A sealed, hand-held telescope with a moulded housing of glass-filled PBT needs a socket for a standard tripod screw, 1/4-20 UNC to ISO 1222. It sits square in a round boss of 15 mm diameter, flush with the boss's face. The gas-filled inside of the housing begins 8.9 mm below that face, and a closed floor of plastic must remain. The telescope weighs about 0.6 kg. Users tighten the screw to 1 N·m, which pulls outward with roughly 790 N. It is used outdoors in rain, and 20,000 are needed a year.

The thread is used again and again, with a steel screw, so I make the insert of brass C360, turned from bar. It is 9.5 mm in diameter and 7 mm long, threaded right through. That leaves 1.9 mm of plastic under it to keep the gas in.

The housing is moulded round it, and the pull of 790 N is taken by one groove, 1.5 mm wide and 8.3 mm at its root, which the plastic fills. The plastic ring in it shears over π × 9.5 × 1.5 = 45 mm², at 18 MPa. About 1 mm of brass remains between groove and thread. The outer edges are broken by 0.3 mm.

A plain round outside is quicker to turn, but leaves only the plastic's shrinkage to resist the screw's torque, and that grip slackens with heat and age. Nothing then locks the insert against the 1 N·m. So it has a straight knurl on both sides of the groove, of 36 teeth about 0.8 mm apart and 0.25 mm deep, 9.5 mm over their tips. The knurl is a little shallower than the broken edges, and runs out in them. The torque is about 210 N at the rim. The plastic between the teeth takes it over 36 × 0.49 × 4.9 = 86 mm², at some 2.4 MPa of shear. That has to be tested at 1 N·m.

CAD program (FreeCAD, mm):

```python
"""Tripod insert."""

import FreeCAD as App
import Part
from FreeCAD import Vector

EDGE = 0.3
FRONT_D = 67
TRIPOD_THREAD = (6.35, 1.27)
INSERT_OUT, INSERT_GROOVE = (9.5, 7), (8.3, 2.75, 1.5)
INSERT_KNURL = (36, 0.25)  # teeth, depth; shallower than EDGE, so that it runs out in the broken edges

Z_AXIS = Vector(0, 0, 1)


def groove(root, z, width, mouth=FRONT_D):
    """A groove from the outside."""
    base = Vector(0, 0, z)
    return Part.makeCylinder(mouth / 2, width, base).cut(Part.makeCylinder(root / 2, width, base))


def knurl(d, length, teeth, depth):
    """The 90 degree notches between the teeth of a straight knurl, d over its tips."""
    r = d / 2
    outline = Part.makePolygon([
        Vector(r + depth, 0, 0),
        Vector(r, depth, 0),
        Vector(r - depth, 0, 0),
        Vector(r, -depth, 0),
        Vector(r + depth, 0, 0),
    ])
    notch = Part.Face(outline).extrude(Vector(0, 0, length))
    return [notch.rotated(Vector(), Z_AXIS, (i + 0.5) * 360 / teeth) for i in range(teeth)]


diameter, height = INSERT_OUT

body = Part.makeCylinder(diameter / 2, height)
body = body.makeChamfer(EDGE, [e for e in body.Edges if isinstance(e.Curve, Part.Circle)])
body = body.rotated(Vector(), Z_AXIS, 180 / INSERT_KNURL[0])  # the seam falls in a notch, not on a tooth
body = body.cut(Part.makeCylinder(TRIPOD_THREAD[0] / 2, height))
body = body.cut(knurl(diameter, height, *INSERT_KNURL))  # locks the insert against the screw's torque
body = body.cut(groove(*INSERT_GROOVE))

result = body
Part.show(result)
```
